- Sits between the inner rings of two taper roller bearings in an arm's pivot, and sets their preload.
- Datum: the middle of the pivot. The rings' faces lie 35 either side and are 47 across; from 2 mm further out, the roller cages turn.
- A 40 mm pin, with a 1 mm chamfer on its end, is pushed through last. The housing's bore between the bearings is 58 and turns round the sleeve. The bearings' outer rings are pressed into the housing, and narrow to 56.5.
- An M8 screw in the pin's end clamps the stack with about 25 kN.
- Grease leaves the pin by one small side hole, 28 from the middle, and must reach both bearings whichever way the sleeve is turned.
- Bearing widths vary, so the fitter must be able to correct the length.
- 360 a year.

The length decides the preload, so this is a plain turned sleeve of C45, 71 long, whose ends the fitter can face to measure.

Facing only shortens it, though, and the bare 70 between the rings would leave nothing to take off. Each bearing may be 0.2 mm over in its assembled width and 0.12 under in its inner ring, so a pair can need a sleeve 0.64 longer. So each end has 0.5 more, at 47 across, and even that pair leaves 0.36 to face off.

Its ends are 47 across, to match the rings and stay off the cages. The bore is 42, but 41 over the last 4 mm at each end, once faced. The ring of metal left there is 415 mm², and 25 kN gives 60 MPa, so the sleeve won't creep short.

Between its narrow ends the bore leaves 1 mm round the pin. Grease fills that gap from the pin's hole, wherever it points, and leaves by two 4.5 mm holes in the sleeve, 28 either side of the middle, one near each bearing.

Until the pin arrives nothing holds the sleeve, and it would drop in the 58 bore and block the way. A collar of 56 round its middle keeps it within 1 mm of the axis. The top of the 41 bore then lies at least 19.5 above the axis, and the pin's chamfered end reaches only 19, so it still enters. The collar slopes down to 48 before the grease holes, so they open into free space.

The collar can't be larger. At 57 it wouldn't pass the outer rings, which narrow to 56.5, so once both were pressed in, the sleeve couldn't come out to be faced.

Nor can the bore be 42 right through. The pin would have 1 mm of room, as much as the collar has, and wouldn't lift the sleeve: it could be clamped with its collar lying on the housing's bore, which would then rub and shed metal into the grease. In the 41 ends the pin has only half a millimetre. Its chamfer lifts the sleeve to within 0.5 mm of the axis, and the collar clears the housing by about as much.

CAD program (OpenSCAD, mm):

```openscad
// Preload sleeve. Its collar keeps it near the boss's axis until the pin comes; the grease passes round the pin and out through its holes.

$fn = 96;

LEAD_IN = 0.5;  // chamfer round the sleeve's ends
FACING = 0.5;  // more at each end, for the fitter to face off
LAND = 4;  // length of the narrower bore at each end, once faced, by which the pin lifts the sleeve
PIN = 40;
TAPER_AT = 35;
SHOULDER_D = 58;
GREASE_AT = 28;
eps = 0.01;

// A half section of (diameter, z) corners, revolved about z.
module turned(points) {
    rotate_extrude()
        polygon([for (p = points) [p[0] / 2, p[1]]]);
}

half = [
    [PIN + 2, TAPER_AT - LAND],
    [PIN + 1, TAPER_AT - LAND],
    [PIN + 1, TAPER_AT + FACING],
    [47, TAPER_AT + FACING],
    [47, TAPER_AT],
    [48, TAPER_AT - LEAD_IN],
    [48, 19.5],
    [SHOULDER_D - 2, 15]
];

difference() {
    turned(concat(half, [for (i = [len(half) - 1 : -1 : 0]) [half[i][0], -half[i][1]]]));
    for (z = [-GREASE_AT, GREASE_AT])
        translate([0, 0, z])
            rotate([0, 90, 0])
                cylinder(d = 4.5, h = 24 + eps);
}
```
